- Sixteen of these carry the clear film of an umbrella: 3.2 million a year.
- Datum: the rib's pivot, a 1.0 mm wire in a hub at the shaft's top. The hub's slot is 2.75 mm wide and 2.2 mm deep behind the wire.
- A clip that joins the strut to the rib must be located 244 mm from the datum, measured along the rib.
- The outer end lies 575 mm from the datum, in a tip that is made to suit the rib.
- Open, the taut film holds the rib in a dome that turns 48° in all, with a tightest radius of 400 mm. Closed, it must lie straight along the shaft.
- 2,000 cycles, often put away wet.

The rib must be straight when free, bend to a 400 mm radius and come back each time. That calls for spring steel in a shallow section.

I take a U, 2.5 mm wide, 2.3 high and 0.25 thick, open to the inside of the dome. The farthest fibre is 1.46 mm from the neutral line, so the stress is 206,000 × 1.46 / 400 = 750 MPa. Hardened to 46 HRC, the steel stays elastic. The U is cut to length and pierced while soft, then hardened and coated.

Two cross holes at half height, near the neutral line, locate the rib and its clip: a 1.3 mm eye for the wire and a 1.0 mm hole for the clip at 244 mm. The nose ends 1.5 mm behind the eye. Its corners sweep 1.9 mm, inside the 2.2 mm slot. The shape is drawn bent, as the film holds it.

The part in FreeCAD (millimetres):

```python
"""Rib. Straight when free, drawn as the taut film bends it. One cross hole is its eye; the other locates the clip."""

from math import cos, radians, sin
import FreeCAD as App
import Part
from FreeCAD import Vector

EYE_D = 1.3
RIB_LEGS = [(87, 580, -15), (10, 400, -24), (2, 800, -9), (31, 0, 0)]
RIB_W, RIB_H, RIB_T, RIB_NOSE, DIMPLE_D = 2.5, 2.3, 0.25, 1.5, 1


def polar(length, angle):
    return Vector(length * cos(radians(angle)), 0, length * sin(radians(angle)))


def course(legs):
    """Start and end of each straight of a bent wire or strip, and the middle of the bend after it; legs are (straight, radius, angle)."""
    at, heading, straights = Vector(), 0, []
    for feed, radius, angle in legs:
        end = at + polar(feed, heading)
        middle = end + polar(2 * radius * sin(radians(abs(angle) / 4)), heading + angle / 4)
        straights.append((at, end, middle))
        at = end + polar(2 * radius * sin(radians(abs(angle) / 2)), heading + angle / 2)
        heading += angle
    return straights


def channel(width, height, wall, radius):
    """U section that is open downward, centred on the origin."""
    side, top, corner = width / 2, height / 2, radius + wall
    inside, under = side - wall, top - wall
    flat, shoulder = side - corner, top - corner
    outer, inner = corner * cos(radians(45)), radius * cos(radians(45))

    def line(*points):
        return Part.LineSegment(*[Vector(-RIB_NOSE, y, z) for y, z in points]).toShape()

    def arc(*points):
        return Part.Arc(*[Vector(-RIB_NOSE, y, z) for y, z in points]).toShape()

    return Part.Wire([
        line((side, -top), (side, shoulder)),
        arc((side, shoulder), (flat + outer, shoulder + outer), (flat, top)),
        line((flat, top), (-flat, top)),
        arc((-flat, top), (-flat - outer, shoulder + outer), (-side, shoulder)),
        line((-side, shoulder), (-side, -top)),
        line((-side, -top), (-inside, -top)),
        line((-inside, -top), (-inside, shoulder)),
        arc((-inside, shoulder), (-flat - inner, shoulder + inner), (-flat, under)),
        line((-flat, under), (flat, under)),
        arc((flat, under), (flat + inner, shoulder + inner), (inside, shoulder)),
        line((inside, shoulder), (inside, -top)),
        line((inside, -top), (side, -top)),
    ])


straights = course(RIB_LEGS)
RIB_HOLES = [(Vector(), EYE_D), ((straights[1][0] + straights[1][1]) / 2, DIMPLE_D)]

_, last, middle = straights[0]
line = [Part.LineSegment(Vector(-RIB_NOSE, 0, 0), last).toShape()]
for at, end, next_middle in straights[1:]:
    line.append(Part.Arc(last, middle, at).toShape())
    line.append(Part.LineSegment(at, end).toShape())
    last, middle = end, next_middle

rib = Part.Wire(line).makePipeShell([channel(RIB_W, RIB_H, RIB_T, RIB_T)], True, False)
for at, d in RIB_HOLES:
    rib = rib.cut(Part.makeCylinder(d / 2, 2 * RIB_W, at - Vector(0, RIB_W, 0), Vector(0, 1, 0)))

result = rib.removeSplitter()
Part.show(result)
```
